When a drone's arm folds, two 5.5 mm leads and a 4 mm cable slide up to 50 mm through its root, and this part keeps them off metal edges. Taking the arm's axis and the root's end face as datum, the leads enter by a 24 mm hole, centred 4 mm above the axis, in a wall 4 mm thick; behind the wall begins a tube of 41 mm bore, and an M5 bolt crosses it upright 17 mm from the face. The part goes in before the tube and must stay put without attention for the aircraft's life; 400 a year.

Three things can chafe the leads: the hole's edge, the tube's end and the bolt's thread. One piece covers all three. With a ring off centre, a cup and a crossing sleeve it would need a mould with several slides, so it is printed in PA12, which is smooth enough for leads to slide on.

A collar 23.6 mm across sits in the hole, with a 21.2 mm bore and 1 mm rounded mouths. Behind it a cup, 40.6 mm across with a 1.6 mm wall, fits the tube's bore with 0.2 mm of play all round. Its far edge is bevelled so that the tube slips over it.

An upright sleeve crosses the cup, 8.4 mm outside and 5.4 mm inside. It sheathes the bolt, and the bolt in turn locks the liner in place, so no glue is needed. The leads pass on both sides of it.

The model, in FreeCAD:

```python
"""Arm liner. Lines the mouth of the arm's root and sheathes the cross bolt, so that the sliding leads touch only nylon there.

x runs outward along the arm's axis and z up; the root's end face is at x = 86, not at the origin."""

import FreeCAD as App
import Part
from FreeCAD import Vector

X = Vector(1, 0, 0)
Z = Vector(0, 0, 1)
FACE = 86  # the joint's mating face
DUCT_D, DUCT_Z = 24, 4  # cable bore through the joint
LINING, PRINT_PLAY = 1.2, 0.2  # nylon between the leads and every edge or screw that they pass
LINER_END = 112
TUBE_D = 45
TUBE_WALL = 2
TUBE_START = 90
CROSS_BOLT_X = 103


def rod(at, way, d, length):
    return Part.makeCylinder(d / 2, length, Vector(*at), way)


def duct_lining(start, end):
    """A tube with rounded mouths in the bore through the joint."""
    outer, inner = DUCT_D / 2 - PRINT_PLAY, DUCT_D / 2 - PRINT_PLAY - LINING
    at = (start, 0, DUCT_Z)
    tube = rod(at, X, 2 * outer, end - start).cut(rod(at, X, 2 * inner, end - start))
    mouths = [e for e in tube.Edges if isinstance(e.Curve, Part.Circle) and abs(e.Curve.Radius - inner) < 0.01]
    return tube.makeFillet(1, mouths)


r, mouth, bore = TUBE_D / 2 - TUBE_WALL - PRINT_PLAY, TUBE_START + 2, 5 + 2 * PRINT_PLAY
part = rod((TUBE_START, 0, 0), X, 2 * r, LINER_END - 2 - TUBE_START)
part = part.fuse(Part.makeCone(r, r - 0.5, 2, Vector(LINER_END - 2, 0, 0), X)).removeSplitter()
part = part.cut(rod((mouth, 0, 0), X, 2 * r - 3.2, LINER_END).cut(rod((CROSS_BOLT_X, 0, -r), Z, bore + 3, 2 * r)))
part = part.cut(rod((TUBE_START, 0, DUCT_Z), X, DUCT_D - 3 * PRINT_PLAY, mouth - TUBE_START))
part = part.fuse(duct_lining(FACE + PRINT_PLAY, mouth)).removeSplitter()
part = part.cut(rod((CROSS_BOLT_X, 0, -TUBE_D / 2), Z, bore, TUBE_D))

result = part.removeSplitter()
Part.show(result)
```
